Please design the former for a heating element. It carries about 3.3 m of bare 0.1 mm resistance wire, wound flat in 25 turns at 220 V, and no two turns may touch, even when hot.

It lies in a frame 2.0 mm thick, in a window 83.4 mm across (x) and 69.4 mm long (y). Flat sheets above and below are clamped down and must press on the wire on both faces, since the heat leaves that way. Both wire ends leave at the front end (−y), at x ±39.2 from the card's centre.

The length of wire sets the heater's power, so the card must fix it without any setting by the winder. The wire may reach 380 °C. Yearly need: 30,000.

The winder has nothing to adjust if the card itself fixes both pitch and length. Vee notches in its two ends do that. They stand at 3.2 mm pitch, 25 at the rear and 24 at the front, and the front row is offset by half a pitch. This gives 50 runs, 1.6 mm apart and on alternate faces.

The notch roots lie 2.5 mm in from the ends of a 69 mm card, so 64 mm apart. The wire on the card is 50 × 64 + 49 × 2 = 3,300 mm.

The card is 83 mm wide, 0.2 mm clear of the window on each side. At 1.9 mm thick it measures 2.1 mm over the wire on both faces, 0.1 more than the frame, so the sheets press on every run.

The material is rigid mica board, good to 500 °C, die-cut with its notches. Neighbouring vees overlap, which leaves pointed teeth 1.6 mm high. They are the card's most delicate detail.

The part in CadQuery (millimetres):

```python
"""Winding card."""

import cadquery as cq

SHEET_R = 0.5
CARD_W = 83
CARD_L = 69
CARD_T = 1.9
TOOTH_DEPTH = 2.5
RUNS = 50
RUN_PITCH = 1.6
RUN_X = [(k - (RUNS - 1) / 2) * RUN_PITCH for k in range(RUNS)]

outline = (
    cq.Sketch()
    .rect(CARD_W, CARD_L)
    .vertices()
    .fillet(SHEET_R)
    .reset()
    .push([(x + RUN_PITCH / 2, (-1) ** k * CARD_L / 2) for k, x in enumerate(RUN_X[:-1])])
    .regularPolygon(TOOTH_DEPTH, 4, mode="s")
    .reset()
)

card = cq.Workplane("XY").placeSketch(outline).extrude(CARD_T)

result = card
```
